The rear cover of a robot slides into place and is then held by one screw at each rear corner. At each corner a mount on the deck is needed. The datum is the line where the cover's inner face would meet the deck's top; x runs forward, into the robot.

- The cover's wall leans forward by 5 degrees.
- The deck is 5 mm aluminium and begins at x 14. It takes M4 screws.
- The cover's M5 screw enters from outside, 26 mm up the wall. Nobody can reach behind it.
- Before the screws are in, the cover's tail must lie on the mounts: a 16 mm square bar, 28 mm long, is bonded inside it with its underside 42 mm up.
- Load: 50 N either way at the M5 screw.

Needed: 600 a year.

An angle with its upright against the wall does all of this: the screw goes through the upright, and its top edge is the rest for the bar. It is laser-cut from 3 mm S235, with one bend, made 5 degrees past square so that the upright lies flat on the leaning wall.

The upright ends 42 mm above the deck, under the bar, and is 30 mm wide, so the whole 28 mm bar finds support. A 6.4 mm hole, 26 mm up, takes an M5 clinch nut, as no hand can hold a loose one.

The foot is 48 mm long because it must first bridge the 14 mm gap to the deck. Its nearer M4 screw, at x 26, is then 12 mm inside the deck's edge, and the second is at x 40. At 50 N the bend sees about 28 MPa.

The part in FreeCAD (millimetres):

```python
"""Cover bracket. An angle on the deck's rear corner; its upright leans with the rear wall."""

from math import cos, radians, sin, tan
import FreeCAD as App
import Part
from FreeCAD import Vector


def sind(angle):
    return sin(radians(angle))


def cosd(angle):
    return cos(radians(angle))


def tand(angle):
    return tan(radians(angle))


CLEAR = {3: 3.4, 4: 4.5, 5: 5.5, 6: 6.6}  # ISO 273 medium clearance holes
CLINCH = {4: (5.4, 7.9, 2), 5: (6.4, 8.7, 2), 6: (8.7, 11, 4)}  # self-clinching nuts: hole, body, height
DRAFT = 5
COVER_BRACKET = (30, 48, 42)
COVER_BRACKET_FOOT, COVER_BRACKET_HOLE = [(26, 0), (40, 0)], 26
SHEET = 3
COVER_FACE = App.Placement(Vector(0, 0, 0), App.Rotation(Vector(0, 1, 0), DRAFT)) * App.Placement(
    Vector(0, 0, COVER_BRACKET_HOLE), App.Rotation(Vector(0, 1, 0), -90)
)  # on a bracket, against the rear wall


def fillet_at(shape, point, radius):
    """Round the edge whose middle is at the point."""
    edges = [e for e in shape.Edges if e.CenterOfMass.distanceToPoint(point) < 0.01]
    return shape.makeFillet(radius, edges)


width, foot, height = COVER_BRACKET
low, middle = SHEET / 2, SHEET / 2 / cosd(DRAFT)
top = middle + height * tand(DRAFT)
outside = Vector(0, 0, 0)
inside = Vector(2 * middle + SHEET * tand(DRAFT), 0, SHEET)

points = [
    Vector(foot, 0, 0),
    outside,
    Vector(top - low * cosd(DRAFT), 0, height + low * sind(DRAFT)),
    Vector(top + low * cosd(DRAFT), 0, height - low * sind(DRAFT)),
    inside,
    Vector(foot, 0, SHEET),
]
section = Part.Face(Part.makePolygon(points + points[:1]))
section.translate(Vector(0, -width / 2, 0))
bracket = section.extrude(Vector(0, width, 0))

# the inside radius of the bend is one thickness
bracket = fillet_at(bracket, outside, 2 * SHEET)
bracket = fillet_at(bracket, inside, SHEET)

hole = Part.makeCylinder(CLINCH[5][0] / 2, 3 * SHEET, Vector(0, 0, -2 * SHEET))
holes = [hole.transformed(COVER_FACE.toMatrix())]
for x, y in COVER_BRACKET_FOOT:
    holes.append(Part.makeCylinder(CLEAR[4] / 2, 3 * SHEET, Vector(x, y, -SHEET)))
bracket = bracket.cut(holes)

result = bracket
Part.show(result)
```
